An Ethernet chip gives off 2.5 W at the warm end of a ventilated case, where the air can reach 70 °C. Give it a cooler.

Datum: centre of the chip's top; x across the case, y along the airflow, towards the rear. The chip's body is 14 x 14 mm, 16 mm over its leads, and its top is 1.2 mm above the board. Two bought push pins with springs hold the cooler down: 3 mm shanks, 5.6 mm heads, in board holes at (-12.9, 11) and (12.9, -11). Thermal tape goes between chip and cooler. The case's lid is 34 mm above the datum, and a row of jacks begins at y 35. Parts on the board under the cooler are kept below 1 mm. The yearly need is 3,000.

I cut this one from an extruded 6063-T6 section with its fins along the airflow; saw, drill and a tumble to remove burrs are all it needs.

The push pins set the plan. They stand outside the chip's leads, so the 3 mm base grows to 36 x 28 mm to take them, with two 3.2 mm holes on a diagonal. They also set the fin spacing: the 5.6 mm heads must go down between fins. Five fins of 1.5 mm across 36 mm leave gaps of 7.1 mm, and the pins stand in the middle of the two outer gaps.

With such wide gaps the area has to come from height. The sink is 28 mm high, 6 mm under the lid, so the fins are 25 mm tall. Ten faces of 25 x 28 mm give 7,000 mm². At 15 W/m²K, 2.5 W makes 24 K, or about 94 °C at the sink in the warmest air. That is a figure to confirm by measurement.

The part in CadQuery (millimetres):

```python
"""Chip sink."""

import cadquery as cq

PCB_HOLE = 3.2
FIN_ROOT = 1
CHIP_SINK_W, CHIP_SINK_L, CHIP_SINK_H, CHIP_SINK_BASE, CHIP_SINK_FIN, CHIP_SINK_FINS = 36, 28, 28, 3, 1.5, 5
PUSH_PINS = [(s * 1.5 * (CHIP_SINK_W - CHIP_SINK_FIN) / (CHIP_SINK_FINS - 1), -s * 11) for s in (-1, 1)]  # between the outer fins

pitch = (CHIP_SINK_W - CHIP_SINK_FIN) / (CHIP_SINK_FINS - 1)

# the gaps between the fins, rounded at the roots
gaps = (
    cq.Workplane("XY", origin=(0, 0, CHIP_SINK_BASE))
    .rarray(pitch, 1, CHIP_SINK_FINS - 1, 1)
    .rect(pitch - CHIP_SINK_FIN, CHIP_SINK_L)
    .extrude(CHIP_SINK_H)
    .edges("|Y and <Z")
    .fillet(FIN_ROOT)
)

sink = (
    cq.Workplane("XY")
    .box(CHIP_SINK_W, CHIP_SINK_L, CHIP_SINK_H, centered=(True, True, False))
    .cut(gaps)
    .pushPoints(PUSH_PINS)
    .circle(PCB_HOLE / 2)
    .cutBlind(CHIP_SINK_BASE)
)

result = sink
```
